The body of a chip test socket stands on a circuit board, keeps 144 spring contacts apart (36 a side, 0.5 mm pitch) and centres a 20 mm chip whose lead rows are up to 17.85 mm long. From the middle and the board's face, each contact is 0.2 mm thick, with a leg at 10.15 to 10.45 mm, a 0.6 mm high tang from 12 to 13.65 at height 3.85, an outer edge at 14.1, and a spring arm at 6.35 whose nose, at 10.85, sinks 0.25; four 3 mm bushes, 6.3 long with 3.4 x 0.5 mm collars, start at height 3 on a 26 mm square, four 1.6 x 0.5 mm tabs end at 4.5, 15.5 out on the diagonals, the cover lands at 9.3, and the board has two 1.9 mm holes 16 apart. It carries 46 N of spring force and survives 220 °C; 10,000 a year.

The body must insulate at 0.5 mm pitch and survive soldering, so I mould it in PPS with 40% glass. The tool parts in the flange, and four slides form the outer ribs and the tang pockets.

Each slot is 0.3 mm wide at its mouths and 0.24 mm at its root, which gives draft and still guides a 0.2 mm contact. A solid ledge, ending at 13.65 mm, stops the contact's shoulder and backs the thin ribs. The slot floor under the spring is at 5.9 mm, so an arm at 6.35 can sink 0.25 and stay 0.2 clear.

Corner guides with ends 17.85 mm apart centre the lead rows, and roofed teeth on the ribs part the leads. Bosses rise to 9.3 mm to stop the cover. The inserts' bores are 2.9 mm, for a press fit, with a shoulder above each collar. A well cores out the middle and leaves a 1.5 mm floor. Two 1.8 mm pins locate the body on the board.

The part in CadQuery (millimetres):

```python
"""Base."""

import math

import cadquery as cq

LEADS, PITCH = 36, 0.5
CHIP = 20
LEAD_ROOM = 0.35  # the widest lead, with its tolerance of position
DRAFT = 1
LOBE_AT, LOBE_FLAT, LOBE_CLIP = 17, 4.8, 0.7
BEVEL_W, BEVEL_H = 1, 0.6
COMB_AT = 14.2
TUB_AT, TUB_CLIP = 10.4, 1.2
WINDOW, REBATE = 7.3, 8.6
SLOT_W, GROOVE_AT = 0.3, 10
SLOT_ROOT = 0.24  # the slots narrow from their mouths, as draft
FLOOR_Z, FLANGE_Z, SHELF_Z, DECK_Z, SEAT_Z, GUIDE_Z, STOP_Z = 0.3, 3, 4.75, 6.6, 7.6, 9.2, 9.3
LEDGE_AT, LEDGE_Z = 13.65, 3.35  # the solid ledge within the ribs
BED_AT, BED_Z = 10.45, 5.9  # the slots' floor under the springs
TOOTH_AT, TOOTH_L, TOOTH_H, ROOF_H, ROOF_TAPER = 10.4, 0.55, 0.5, 0.15, 30
WELL, WELL_CLIP, FLOOR_T = 18, 0.6, 1.5
BOSS_D, GUIDE_W, SEAT, LEAD_IN_TAPER = 6, 3, CHIP + 0.2, 20
GUIDE_AT = ((LEADS - 1) * PITCH + LEAD_ROOM) / 2  # the guides' ends centre each row of leads
PIN_D, PIN_L, PIN_PITCH, PIN_NOSE = 1.8, 1.3, 16, 0.6
PAD, PAD_PITCH, PAD_Z = (0.8, 2.4), 9.8, 0.1  # the tails land before the stand-offs
GLUE_L, GLUE_W, GLUE_DEPTH = 4.4, 0.9, 0.5
GLUE_PITCH, GLUE_ROWS = (7.9, 1.8), 15.4
DAM_L, DAM_PITCH, DAM_DEPTH = 18.3, 13, 0.25
VENT, VENT_PITCH, VENT_AT = (2.5, 0.4), 6, 5
MARK_D, MARK_PITCH, MARK_DEPTH = 1.9, (17.2, 7.4), 0.1
DIMPLE_D, DIMPLE_AT = 1.5, 5.4
TANG_AT = 12
TANG_Z = 3.85
TANG_H = 0.6
POCKET_AT = TANG_AT - 0.1
STUB_AT = COMB_AT + 0.05  # the slots are cut to just beyond the ribs' outer faces
SCREW_GRID = 26
INSERT_D, INSERT_GRIP = 3, 0.1  # drawn without the knurl, whose crests add about 0.2 to the grip
COLLAR_SEAT = 3.5
COLLAR_H = 0.5
TAB_AT, TAB_W, TAB_T = 15.5, 1.6, 0.5
TAB_DEPTH = 1.5


def outline():
    """The plan of base and cover. The lobe with a square corner marks pin 1."""
    shoulder = LOBE_AT - LOBE_FLAT
    clip = LOBE_AT - LOBE_CLIP
    # A square and two diagonal bars, whose ends are the lobes
    square = [(COMB_AT, -COMB_AT), (COMB_AT, COMB_AT), (-COMB_AT, COMB_AT), (-COMB_AT, -COMB_AT)]
    lobe = [(LOBE_AT, shoulder), (LOBE_AT, clip), (clip, LOBE_AT), (shoulder, LOBE_AT)]
    pin_1 = [(-shoulder, LOBE_AT), (-LOBE_AT, LOBE_AT), (-LOBE_AT, shoulder)]
    return [square, lobe + [(-x, -y) for x, y in lobe], pin_1 + [(y, -x) for x, y in lobe]]


def slot():
    """The room for one contact: up the tub's wall and round the ledge, with a pocket for its tang."""
    side = [(SLOT_W / 2, FLOOR_Z), (SLOT_ROOT / 2, LEDGE_Z), (SLOT_ROOT / 2, BED_Z), (SLOT_W / 2, DECK_Z)]
    section = (
        cq.Workplane("YZ")
        .polyline(side + [(-y, z) for y, z in side[::-1]]).close()
        .extrude(LOBE_AT)
    )
    return (
        cq.Workplane("XZ")
        .polyline([(GROOVE_AT, 0), (STUB_AT, 0), (STUB_AT, DECK_Z), (BED_AT, DECK_Z), (BED_AT, BED_Z),
                   (LEDGE_AT, BED_Z), (LEDGE_AT, TANG_Z + TANG_H), (POCKET_AT, TANG_Z + TANG_H),
                   (POCKET_AT, TANG_Z), (LEDGE_AT, TANG_Z), (LEDGE_AT, LEDGE_Z), (GROOVE_AT, LEDGE_Z)])
        .close()
        .extrude(SLOT_W, both=True)
        .intersect(section)
    )


def tooth():
    """A divider as wide as its rib, with a roof that leads the chip's leads in."""
    return (
        cq.Workplane()
        .rect(TOOTH_L, PITCH - SLOT_W)
        .extrude(TOOTH_H)
        .faces(">Z")
        .extrude(ROOF_H, taper=ROOF_TAPER)
    )


def rows(part, count, x=0, z=0):
    """Copies of a part at the pitch of the leads, along all four sides."""
    return cq.Compound.makeCompound([
        part.val().moved(
            cq.Location((0, 0, 0), (0, 0, 1), angle)
            * cq.Location((x, (i - (count - 1) / 2) * PITCH, z))
        )
        for angle in (0, 90, 180, 270)
        for i in range(count)
    ])


room, divider = slot(), tooth()
floor, flange, shelf, deck = (
    cq.Workplane("XY", origin=(0, 0, z)) for z in (FLOOR_Z, FLANGE_Z, SHELF_Z, DECK_Z)
)

# Bevelled flange
rim = cq.Workplane("XY", origin=(0, 0, FLANGE_Z + BEVEL_H))
bevel_taper = math.degrees(math.atan2(BEVEL_W, BEVEL_H))
base = cq.Workplane()
for points in outline():
    base = base.union(rim.polyline(points).close().extrude(SHELF_Z - FLANGE_Z - BEVEL_H))
    base = base.union(rim.polyline(points).close().extrude(-BEVEL_H, taper=bevel_taper))

# Tub
tub = cq.Sketch().rect(2 * TUB_AT, 2 * TUB_AT).vertices().chamfer(TUB_CLIP)
base = base.union(flange.placeSketch(tub).extrude(FLOOR_Z - FLANGE_Z, taper=DRAFT))

# Deck that houses the springs, and bosses that stop the cover
base = base.union(shelf.rect(2 * COMB_AT, 2 * COMB_AT).extrude(DECK_Z - SHELF_Z, taper=DRAFT))
base = base.union(
    shelf.rarray(SCREW_GRID, SCREW_GRID, 2, 2).circle(BOSS_D / 2).extrude(STOP_Z - SHELF_Z, taper=DRAFT)
)

# Corner guides for the MS-026 body and end leads, with a steep lead-in all round
corners = (
    cq.Sketch()
    .rarray(2 * GUIDE_AT + GUIDE_W, 2 * GUIDE_AT + GUIDE_W, 2, 2)
    .rect(GUIDE_W, GUIDE_W)
    .reset()
    .rect(SEAT, SEAT, mode="s")
)
guides = (
    deck.placeSketch(corners)
    .extrude(SEAT_Z - DECK_Z, taper=DRAFT)
    .faces(">Z")
    .extrude(GUIDE_Z - SEAT_Z, taper=LEAD_IN_TAPER)
)
base = base.union(guides)

# Well that cores out the tub under the chip
well = cq.Sketch().rect(WELL, WELL).vertices().chamfer(WELL_CLIP)
base = base.cut(
    deck.placeSketch(well)
    .extrude(FLOOR_Z + FLOOR_T - DECK_Z, taper=DRAFT)
    .faces("<Z").edges().fillet(WELL_CLIP)
)

# Window
window_mouth = WINDOW + 2 * FLOOR_T * math.tan(math.radians(DRAFT))
base = base.cut(floor.rect(window_mouth, window_mouth).extrude(FLOOR_T, taper=DRAFT))

# The window's rebate and eight glue grooves
grooves = [
    (x * GLUE_PITCH[0] / 2, row * GLUE_ROWS / 2 + y * GLUE_PITCH[1] / 2)
    for row in (-1, 1) for x in (-1, 1) for y in (-1, 1)
]
base = base.cut(floor.rect(REBATE, REBATE).extrude(GLUE_DEPTH, taper=DRAFT))
base = base.cut(floor.pushPoints(grooves).rect(GLUE_L, GLUE_W).extrude(GLUE_DEPTH, taper=DRAFT))

# Shallow channels that keep glue from the tails and the window
base = base.cut(
    floor
    .pushPoints([(-DAM_PITCH / 2, 0), (DAM_PITCH / 2, 0)]).rect(GLUE_W, DAM_L)
    .pushPoints([(-VENT_PITCH / 2, VENT_AT), (VENT_PITCH / 2, VENT_AT)]).rect(*VENT)
    .pushPoints([(0, DIMPLE_AT)]).circle(DIMPLE_D / 2)
    .extrude(DAM_DEPTH)
)

# Ejector seats
base = base.cut(floor.rarray(*MARK_PITCH, 2, 3).circle(MARK_D / 2).extrude(MARK_DEPTH))

# Stand-offs and locating pins
base = base.union(floor.rarray(PAD_PITCH, PAD_PITCH, 2, 2).rect(*PAD).extrude(PAD_Z - FLOOR_Z))
base = base.union(
    floor.pushPoints([(0, -PIN_PITCH / 2), (0, PIN_PITCH / 2)])
    .circle(PIN_D / 2)
    .extrude(-PIN_L)
    .faces("<Z").edges().fillet(PIN_NOSE)
)

# Seats of the inserts
base = (
    base.copyWorkplane(cq.Workplane("YX", origin=(0, 0, FLANGE_Z)))
    .rarray(SCREW_GRID, SCREW_GRID, 2, 2)
    .cboreHole(INSERT_D - INSERT_GRIP, COLLAR_SEAT, COLLAR_H)
)

# Slots of the solder tabs and of the contacts
base = base.cut(flange.polarArray(TAB_AT, 45, 360, 4).rect(TAB_T, TAB_W).extrude(TAB_DEPTH))
base = base.cut(rows(room, LEADS))

# A tooth on each rib rises between the MS-026 leads and keeps them on the noses
base = base.union(rows(divider, LEADS - 1, TOOTH_AT, DECK_Z))

result = base
```
